The electronics case on a haptic robot faces its user, and its front must close the case and carry the user's emergency stop button. Two corner posts have upright grooves, 2.5 mm wide and 278 mm apart at their floors, between a base and a top 110 mm apart; a standard 22 mm button with an anti-turn key goes 105 mm left of the middle, as the user sees it, and 65 mm above the base, at the free hand, and a pressed M4 earth stud goes in the middle, 97 mm up. The button will be struck with the palm, mains is used inside, and one panel is made a year.

The grooves can hold the panel on their own, so it needs no screws: it drops in from above and the case's top shuts it in. I laser-cut it from 2 mm 6061 sheet. That leaves 0.5 mm of play in the groove's width and suits a button made for panels of 1 to 6 mm.

At 277 x 109.6 mm it has 0.5 mm at each side and 0.4 mm in height, enough for coating and for posts slightly out of square, while 3 mm or more stays in each groove.

The button's hole is 22.5 mm, with a keyway 3.4 mm wide that reaches 12.9 mm above its centre, so a twist to release doesn't turn the body. The black panel alone would lack the yellow background that an emergency stop needs, so a ring of yellow self-adhesive film, 30 mm inside and 56 mm outside, is stuck round the hole before the button goes in. It clears the button's 29 mm collar, shows 8 mm of yellow round the 40 mm head and ends 2 mm short of the post. The model shows the panel alone, without the film. The black anodising insulates, and a panel loose in its grooves isn't reliably earthed. It therefore gets its own stud, pressed into a 4 mm hole that is reamed after anodising, so that the stud sits in bare metal.

The model, in build123d:

```python
"""Case front panel. It stands on z = 0 with its outer face toward +Y, so +x is the user's left."""

from functools import cache
from build123d import *

Y = Vector(0, 1, 0)
STOP_HOLE = 22.5
STOP_KEY = (3.4, 12.9)
CASE_X = 165
CASE_H = 110
CASE_POST = 30
CASE_PANEL_T = 2
CASE_GROOVE = 4
FRONT_STOP_AT = (105, 65)
STUD = (4, 12)
PANEL_STUD_Z = 97


def at(point, way):
    """A place at the point, with its z axis along the way."""
    return Location(Plane(Vector(point), z_dir=way))


def drill(points, way, d, depth, pointed=False):
    with Locations(*[at(p, way) for p in points]):
        Cylinder(d / 2, depth, align=(Align.CENTER, Align.CENTER, Align.MIN), mode=Mode.SUBTRACT)
        if pointed:
            with Locations((0, 0, depth)):
                Cone(d / 2, 0, 0.3 * d, align=(Align.CENTER, Align.CENTER, Align.MIN), mode=Mode.SUBTRACT)


def block(xs, ys, zs, mode=Mode.ADD):
    with Locations((min(xs), min(ys), min(zs))):
        Box(abs(xs[1] - xs[0]), abs(ys[1] - ys[0]), abs(zs[1] - zs[0]), align=(Align.MIN,) * 3, mode=mode)


def span(middle, size):
    return middle - size / 2, middle + size / 2


def case_panel(across):
    block(span(0, across - 2 * (CASE_POST - CASE_GROOVE) - 1), span(0, CASE_PANEL_T), (0, CASE_H - 0.4))
    drill([(0, -CASE_PANEL_T / 2, PANEL_STUD_Z)], Y, STUD[0], CASE_PANEL_T)


@cache
def make_case_front_panel():
    x, z = FRONT_STOP_AT
    with BuildPart() as part:
        case_panel(2 * CASE_X)
        drill([(x, -CASE_PANEL_T / 2, z)], Y, STOP_HOLE, CASE_PANEL_T)  # a ring of yellow film, 30 inside and 56 outside, is stuck round it
        block(span(x, STOP_KEY[0]), span(0, CASE_PANEL_T), (z, z + STOP_KEY[1]), Mode.SUBTRACT)
    return part.part


result = make_case_front_panel()
```
